Four upright fins, each 1.5 mm thick, stiffen the arms of a small quadcopter and meet near its centre along the diagonals. This piece closes them in from below. Each fin has a flat foot from about 4 to 26 mm out, with a downward tab from 10 to 18 mm out. Two M3 posts from the hub above end on its top face, 16 mm ahead of the centre and 16 mm behind it. In a hard landing each of the four feet presses down with about 31 N near the middle. Pupils must be able to remove it to change a bent fin. The yearly need is 1,000.

Two screws into the posts hold the plate, and slots hold the fins, so taking out two screws frees the inner ends of all four.

The feet press with 4 x 31 = 124 N between screws 32 mm apart. Taken at the centre that is 124 x 32 / 4 = 990 N mm. Across the full 41 mm width a 1.5 mm plate then sees about 64 MPa, far below the 275 MPa at which 6061-T6 yields. It is laser-cut and anodised.

The outline is a 41 mm square with 9 mm corners. It reaches 25 mm along the diagonals, which leaves over 6 mm of metal beyond each slot, and 2.9 mm outside each screw hole. The slots are 1.7 mm wide, with a straight length equal to the 8 mm tab, so the fins drop in by hand but cannot swing sideways.

The model, in FreeCAD:

```python
"""Clamp deck."""

import FreeCAD as App
import Part
from FreeCAD import Vector

FRAME = 1.5
M3_HOLE = 3.2
TAB_SLOT = FRAME + 0.2  # takes a stiffener on edge
ARM_ANGLES = (45, 135, 225, 315)  # front right, front left, rear left, rear right
CLAMP_DECK = 41.0
LOWER_TAB = (10.0, 18.0)
CENTRE_POSTS = [(0.0, 16.0), (0.0, -16.0)]


def tab_slot(tab):
    """Middle and length of the round-ended slot that takes a tab."""
    return sum(tab) / 2, tab[1] - tab[0] + TAB_SLOT


def slot_cutter(middle, length):
    """Round-ended slot along x, as deep as the deck."""
    r = TAB_SLOT / 2
    x0 = middle - length / 2 + r
    x1 = middle + length / 2 - r
    wire = Part.Wire([
        Part.LineSegment(Vector(x0, -r, 0), Vector(x1, -r, 0)).toShape(),
        Part.Arc(Vector(x1, -r, 0), Vector(x1 + r, 0, 0), Vector(x1, r, 0)).toShape(),
        Part.LineSegment(Vector(x1, r, 0), Vector(x0, r, 0)).toShape(),
        Part.Arc(Vector(x0, r, 0), Vector(x0 - r, 0, 0), Vector(x0, -r, 0)).toShape(),
    ])
    return Part.Face(wire).extrude(Vector(0, 0, FRAME))


middle, length = tab_slot(LOWER_TAB)
deck = Part.makeBox(CLAMP_DECK, CLAMP_DECK, FRAME, Vector(-CLAMP_DECK / 2, -CLAMP_DECK / 2, 0))
deck = deck.makeFillet(9, [e for e in deck.Edges if e.BoundBox.ZLength > FRAME / 2])

slot = slot_cutter(middle, length)
for angle in ARM_ANGLES:
    deck = deck.cut(slot.rotated(Vector(0, 0, 0), Vector(0, 0, 1), angle))
for x, y in CENTRE_POSTS:
    deck = deck.cut(Part.makeCylinder(M3_HOLE / 2, FRAME, Vector(x, y, 0)))

result = deck
Part.show(result)
```
